Two flexing cables, 6 and 5 mm thick, run to a motor on a moving carriage. A nylon clip must hold them near the motor's plugs, away from the nearest fixing points. This part carries the clip.

- Fixing points: the flat ends of two standoffs with M3 threads, 10 mm apart
- Clip: its M3 screw stands 25 mm from the line of the standoffs, square to that line and level with one of them. The clip's base is 2.4 mm thick, and its cable loops reach 12 mm to the side, away from the other standoff.
- The back of the clip's screw cannot be reached once the bracket is on
- The cables pull with 10 N at most, in any direction
- The carriage moves 30 mm up and down, millions of times
- 300 a year

With no access behind the clip, a loose nut is out, so the bracket itself must hold the thread. That sets the thickness: 3.04 mm of 304 sheet gives an M3 thread six turns.

The blank is laser cut and stays flat, 30 × 37 mm with 3 mm corners. Two 3.4 mm holes 10 mm apart fit the standoffs. The M3 hole lies 25 mm from them, in line with one.

The plate runs 14 mm sideways past the clip's screw, so the whole clip, with its 12 mm of cable loops, lies on metal.

At the worst, 10 N acts square to the plate at 25 mm: 250 N mm. Across the two fixing holes 23 mm of width is left, which gives about 7 MPa. That is low enough for any number of strokes.

The part in build123d (millimetres):

```python
"""Lead bracket."""

from build123d import *

CLEAR = {3: 3.4, 4: 4.5, 5: 5.5, 6: 6.6, 8: 8.5}
BRACKET, BRACKET_AT, BRACKET_T, BRACKET_CORNER = (30, 37), (-3, 12.5), 3.04, 3  # it brings a motor's clip toward its plugs
BRACKET_SCREWS, BRACKET_CLIP = [(-12, 0), (-2, 0)], [(-2, 25)]
FROM_TOP = (Align.CENTER, Align.CENTER, Align.MAX)


def down(points, z):
    """Places of holes and screws that enter a face from above."""
    return [Location((x, y, z)) for x, y in points]


def drill(places, diameter, depth):
    with Locations(*places):
        Cylinder(diameter / 2, depth, align=FROM_TOP, mode=Mode.SUBTRACT)


def bracket_plan():
    with BuildSketch() as plan:
        with Locations(BRACKET_AT):
            RectangleRounded(*BRACKET, BRACKET_CORNER)
        with Locations(*BRACKET_SCREWS):
            Circle(CLEAR[3] / 2, mode=Mode.SUBTRACT)
    return plan.sketch


with BuildPart() as bracket:
    extrude(bracket_plan(), BRACKET_T)
    drill(down(BRACKET_CLIP, BRACKET_T), 3, BRACKET_T)

result = bracket.part
```
